This is the soft stop behind the ankle axle of a prosthetic foot. It stands on a flat leaf with a 10 mm hole, about 5 mm deep, which is the datum. A metal cap presses on it: a flat ring from 19 to 26 mm across and, inside that, a cone running from 19 to 9 mm over 3 mm.

The fitter's setting puts the ring 18.6 mm above the leaf at one end and 17 mm at the other. In each step the cap can rise 2.5 mm from there and must never come loose. At heel strike it pushes down with 3.2 kN, and about 5 mm of travel is wanted. A keel's foot stands 17.8 mm ahead of the hole's centre. Workshops should be able to change it by hand. 1,000 a year, in the damp.

A part that must stay pressed after 2.5 mm of lift has to start taller than its gap. The body is 18.6 mm high, and a ridge round the middle stands 3 mm above that. The cap therefore squeezes the ridge by 3 mm at one setting and 4.6 mm at the other, and at least 0.5 mm of squeeze is left.

It is pressed in natural rubber of 80 Shore A; the mould parts at the foot. The foot is 32 mm across, 1.8 mm short of the keel before the cap presses on it. Heel strike at the lower setting brings the ring down to about 12 mm. The rubber keeps its volume, 14 cm³, and the cap's cone takes another 0.5 cm³ of the room, which at that height makes a mean width of about 39 mm. So it swells by nearly 4 mm all round and presses on the keel, which stiffens it and can chafe it. Under the cap, 3.2 kN bears on about 470 mm² round the 9 mm well, or 6.8 MPa. Whether that gives the 5 mm must be measured with the keel in place, and the rubber checked for chafing there after repeated loading.

The well goes 10 mm down from the body's top and receives the cap's cone, which keeps the cap centred; a 3 mm radius rounds its floor. Below, a peg 10 mm across and 4 mm long holds the bumper in the leaf without glue, so it pulls out by hand.

The model, in FreeCAD:

```python
"""Heel bumper. With its ridge at the free height: the cap presses that down by the preload."""

import math
import FreeCAD as App
import Part
from FreeCAD import Vector

SEAT_X, SEAT_Z, SLOPE = 64, 31, 15  # the keel's seat on the toe spring, and its fall toward the toes
SEAT = App.Placement(Vector(SEAT_X, 0, SEAT_Z), App.Rotation(Vector(0, 1, 0), SLOPE))
PIVOT_H = 23.5
LEAN = 18
PIVOT_X = 14.5
PIVOT_Z = -29.5
POST_X = -12
POST_FOOT_Z = -32.5
POST_FLANGE_D = 15.5
BALL_R = 10
BUMPER_D, CROWN_D, CROWN_R = 32, 19, 18  # cap and bumper make one dome: its foot, its top, and the radius of its shoulder
CAP_T, CAP_DISH_D = 4, 16.5
CAP_TIP_D = 9
CAP_CONE_H = 3
BUMPER_PRELOAD, RIDGE_D, RIDGE_W, BUMPER_CORE_L, PEG_D, PEG_L = 3, 19, 1.5, 10, 10, 4  # a peg holds the bumper in the toe spring's tail, so that it can be changed
PIVOT = SEAT.multVec(Vector(0, 0, PIVOT_H))
ANKLE = App.Placement(PIVOT, App.Rotation(Vector(0, 1, 0), LEAN)) * App.Placement(Vector(-PIVOT_X, 0, -PIVOT_Z), App.Rotation())
BALL_UP = math.sqrt(BALL_R**2 - (POST_FLANGE_D / 2) ** 2)
CAP_BALL_Z = CAP_T + math.sqrt(BALL_R**2 - (CAP_DISH_D / 2) ** 2)
BALL = ANKLE.multVec(Vector(POST_X, 0, POST_FOOT_Z + BALL_UP))
BUMPER_H = SEAT.inverse().multVec(BALL).z - CAP_BALL_Z


def dome_r(under):
    """Radius of the dome that cap and bumper make, so far under its top."""
    centre = BUMPER_D / 2 - CROWN_R
    return centre + math.sqrt(CROWN_R**2 - (DOME_SHOULDER - under) ** 2)


def arc(start, centre, radius, angle, end):
    """Arc in the XZ plane from start to end, by way of the point at this angle around its centre."""
    a = math.radians(angle)
    middle = centre + Vector(radius * math.cos(a), 0, radius * math.sin(a))
    return Part.Arc(start, middle, end).toShape()


DOME_SHOULDER = math.sqrt(CROWN_R**2 - (CROWN_D / 2 - BUMPER_D / 2 + CROWN_R) ** 2)

core = BUMPER_H - BUMPER_CORE_L
shoulder = Vector(BUMPER_D / 2, 0, BUMPER_H + CAP_T - DOME_SHOULDER)
rim = Vector(dome_r(CAP_T), 0, BUMPER_H)
core_r, peg_r = 3, 1  # fillets at the core's floor and the peg's end

wall = [
    rim,
    Vector(RIDGE_D / 2, 0, BUMPER_H + BUMPER_PRELOAD),
    Vector(RIDGE_D / 2 - RIDGE_W, 0, BUMPER_H + BUMPER_PRELOAD),
    Vector(CAP_TIP_D / 2, 0, BUMPER_H - CAP_CONE_H),
    Vector(CAP_TIP_D / 2, 0, core + core_r),
]
middle = [
    Vector(CAP_TIP_D / 2 - core_r, 0, core),
    Vector(0, 0, core),
    Vector(0, 0, -PEG_L),
    Vector(PEG_D / 2 - peg_r, 0, -PEG_L),
]
foot = [
    Vector(PEG_D / 2, 0, -PEG_L + peg_r),
    Vector(PEG_D / 2, 0, 0),
    Vector(BUMPER_D / 2, 0, 0),
    shoulder,
]
dome_centre = Vector(BUMPER_D / 2 - CROWN_R, 0, shoulder.z)
rim_angle = math.degrees(math.atan2(rim.z - dome_centre.z, rim.x - dome_centre.x))

edges = Part.makePolygon(wall).Edges
edges.append(arc(wall[-1], Vector(CAP_TIP_D / 2 - core_r, 0, core + core_r), core_r, -45, middle[0]))
edges += Part.makePolygon(middle).Edges
edges.append(arc(middle[-1], Vector(PEG_D / 2 - peg_r, 0, -PEG_L + peg_r), peg_r, -45, foot[0]))
edges += Part.makePolygon(foot).Edges
edges.append(arc(shoulder, dome_centre, CROWN_R, rim_angle / 2, rim))

section = Part.Face(Part.Wire(edges))
bumper = section.revolve(Vector(0, 0, 0), Vector(0, 0, 1), 360)

result = bumper
Part.show(result)
```
